Rear indicator lens, right side, for an outdoor robot; 300 a year.

It goes on the outside of a painted plastic panel. Measured from the machine's centre line and the road, three round light openings of 24 mm lie at 212, 240 and 268 mm to the right, all 910 mm up. Amber light must come out of all three, and water must not get in. The panel's surface is curved and supplied as data; over the height of the lens it leans forward by about 27 mm at the middle opening.

A dark centre band ends 188 mm from the centre line and is 46 mm high, from 887 to 933 mm. The lens should continue it with a 2 mm gap. The panel has no screw holes here, and none may be added. Expect stones, sun and washing brushes.

Stones and washing brushes rule out a brittle plastic, so the lens is amber polycarbonate, 3 mm thick. Plain polycarbonate yellows and grows brittle in the sun, so the sheet must be a UV-protected one, with its protected face outside. Formed to the panel's own surface, it lies against it except at the corners and along much of the outer end. There its back is cut flat, to hold it for trimming, and stands up to 1.5 mm off the panel. It must be bonded all round with an elastic adhesive that suits polycarbonate and fills this wedge. That keeps the water out and needs no screws. Vacuum forming and a router trim suit a piece this shallow.

It starts 190 mm from the centre line, 2 mm from the dark band, and has the band's height of 46 mm. Measured along the leaning surface, that leaves at least 13 mm for bonding above and below the 24 mm openings, and 10 mm at the inner end.

The outer end is slanted, from 315 mm at the bottom to 295 mm at the top, with corners of 10 mm radius. Even at the top it passes the last opening by about 15 mm. The colour is in the material, so scratches do not show white light.

The model, in CadQuery:

```python
"""Right tail lens, mirrored from the left one. The result lies on its trimming plane, with its outside up.

The sizes below are the machine's: lengths from the rear axle, widths from the centre line, heights from the road.
"""

import math
import cadquery as cq

UP = (0, 0, 1)


def sin(degrees):
    return math.sin(math.radians(degrees))


def cos(degrees):
    return math.cos(math.radians(degrees))


LENS_WALL = 3
LAND = 1.5  # flats under a panel's lowest corners, on which it is held for trimming
SKIN = [  # level sections: height, rear, front, half width, fullness of the rear and of the front corners
    (0, -350, 1040, 422, 7, 5.7),
    (60, -350, 1040, 422, 7, 5.7),
    (120, -350, 1040, 422, 7, 5.7),
    (210, -354, 1074, 433, 7, 5.7),
    (300, -356, 1104, 436, 7, 5.7),
    (400, -356, 1103, 436, 7, 5.7),
    (510, -356, 1091, 429, 7, 5.7),
    (620, -346, 1061, 415, 7, 5.6),
    (740, -334, 1017, 394, 7, 5.4),
    (850, -332, 962, 367, 7, 5.1),
    (922, -302, 908, 343, 7, 4.8),
    (974, -258, 850, 316, 7, 4.4),
    (1002, -215, 800, 270, 5.5, 3.8),
    (1023, -60, 730, 208, 3.2, 3),
    (1039, 100, 570, 126, 2.3, 2.3),
    (1045, 220, 430, 58, 2, 2),
    (1045, 320, 322, 1, 2, 2),
]
REAR_SEAM = -189
WAIST = 597
TAIL_LAMP_Z = 910
TAIL_LAMP_HEIGHT = 46
TAIL_LENS_Y = (190, 305)
ARCH_X = 322


def faired_rows():
    rows = SKIN
    for _ in range(6):
        between = [tuple(a + (b - a) * t for a, b in zip(p, q)) for p, q in zip(rows, rows[1:]) for t in (0.25, 0.75)]
        rows = [rows[0], *between, rows[-1]]
    return rows


FAIRED_ROWS = faired_rows()


def half_width(x, z):
    """Of the body at a point of the side view; negative outside it."""
    rows, z = FAIRED_ROWS, max(z, 0)
    k, end = 0, len(rows)
    while k < end:
        middle = (k + end) // 2
        k, end = (middle + 1, end) if rows[middle][0] <= z else (k, middle)
    if k == len(rows):
        return -1
    t = (z - rows[k - 1][0]) / (rows[k][0] - rows[k - 1][0])
    _, rear, front, half, n_rear, n_front = (a + (b - a) * t for a, b in zip(rows[k - 1], rows[k]))
    u = (2 * x - rear - front) / (front - rear)
    n = n_front if u > 0 else n_rear
    return half * (1 - abs(u) ** n) ** (1 / n) if abs(u) < 1 else -1


def skin_point(fan, across):
    """The sections fan out from the nose (0) over the roof to the tail (180); each runs across from -90 to 90."""
    x, z = 350 + 22 * cos(fan), 30 * sin(fan)
    dx, dy, dz = 730 * cos(fan) * cos(across), 400 * sin(across), 1000 * sin(fan) * cos(across)
    inside, outside = 0, 2
    for _ in range(32):
        t = (inside + outside) / 2
        inside, outside = (t, outside) if abs(dy * t) < half_width(x + dx * t, z + dz * t) else (inside, t)
    return cq.Vector(x + dx * t, dy * t, z + dz * t)


def skin_section(fan):
    """Points and normals of one section."""
    return [(skin_point(fan, a), (skin_point(fan, a + 0.2) - skin_point(fan, a - 0.2)).cross(skin_point(fan + 0.2, a) - skin_point(fan - 0.2, a)).normalized())
            for a in range(-90, 91, 5)]


SKIN_SECTIONS = [skin_section(fan) for fan in range(0, 181, 4)]


def lofted(sections):
    """A solid through sections, each an outer row of points and an inner one, which may be empty."""
    wires = []
    for a, b in sections:
        curves = [cq.Edge.makeSpline(row, parameters=list(range(len(row)))) for row in (a, b[::-1]) if row]
        ends = [(a[-1], b[-1]), (b[0], a[0])] if b else [(a[-1], a[0])]
        wires.append(cq.Wire.assembleEdges([*curves, *(cq.Edge.makeLine(*end) for end in ends)]))
    return cq.Solid.makeLoft(wires)


def skin(outer, inner=None):
    """The layer between two heights over the outer surface, or the whole body under the first."""
    return lofted([[p + n * h for p, n in section if h is not None] for h in (outer, inner)] for section in SKIN_SECTIONS)


def largest_face(shape):
    return max(shape.Faces(), key=lambda face: face.Area())


def resting_plane(points, out, land):
    """The plane on which a rim of these points lies most widely, raised by the land."""
    planes = []
    for i, a in enumerate(points):
        for j, b in enumerate(points[i + 1:], i + 1):
            for c in points[j + 1:]:
                normal = (b - a).cross(c - a)
                planes.append((normal.Length, a, normal * math.copysign(1, normal.dot(out))))
    for size, a, normal in sorted(planes, key=lambda plane: -plane[0]):
        if all((p - a).dot(normal) > -0.01 * size for p in points):
            normal, middle = normal.normalized(), sum(points, cq.Vector()) * (1 / len(points))
            origin = middle - normal * ((middle - a).dot(normal) - land)
            return cq.Plane(origin=origin, xDir=cq.Vector(*UP).cross(normal), normal=normal)


def tail_lamp_room(y0, y1, radius):
    low, high = TAIL_LAMP_Z - TAIL_LAMP_HEIGHT / 2, TAIL_LAMP_Z + TAIL_LAMP_HEIGHT / 2
    return (
        cq.Workplane("YZ", origin=(REAR_SEAM + 70, 0, 0))
        .polyline([(y0, low), (y1 + radius, low), (y1 - radius, high), (y0, high)])
        .close()
        .extrude(-300)
        .edges("|X and (not <Y)")
        .fillet(radius)
    )


def flattened(rim, seat):
    """The outline of a rim, as seen square to its seat."""
    edges = []
    for edge in rim.Edges():
        n = 4 + int(edge.Length() / 15)
        row = [seat.toLocalCoords(edge.positionAt(k / n)) for k in range(n + 1)]
        edges.append(cq.Edge.makeSpline([cq.Vector(p.x, p.y, 0) for p in row]))
    return cq.Face.makeFromWires(cq.Wire.combine(edges, tol=0.01)[0])


def make_left_tail_lens():
    room = tail_lamp_room(*TAIL_LENS_Y, 10).val()
    rim = largest_face(largest_face(skin(0)).intersect(room).clean()).outerWire()

    # the plane on which the lens is formed and trimmed
    points = [vertex.Center() for vertex in rim.Vertices()]
    for edge in rim.Edges():
        n = 1 + int(16 * edge.Length() / rim.Length())
        points += [edge.positionAt(k / n) for k in range(1, n)]
    seat = resting_plane(points, rim.Center() - cq.Vector(ARCH_X, 0, WAIST), LAND)

    # the formed sheet, trimmed to its outline and to the seat
    sheet = skin(LENS_WALL, 0).moved(seat.location.inverse)
    trimmed = cq.Solid.extrudeLinear(flattened(rim, seat), cq.Vector(0, 0, 388))
    return cq.Workplane(obj=sheet).intersect(cq.Workplane(obj=trimmed))


result = make_left_tail_lens().mirror("YZ")
```
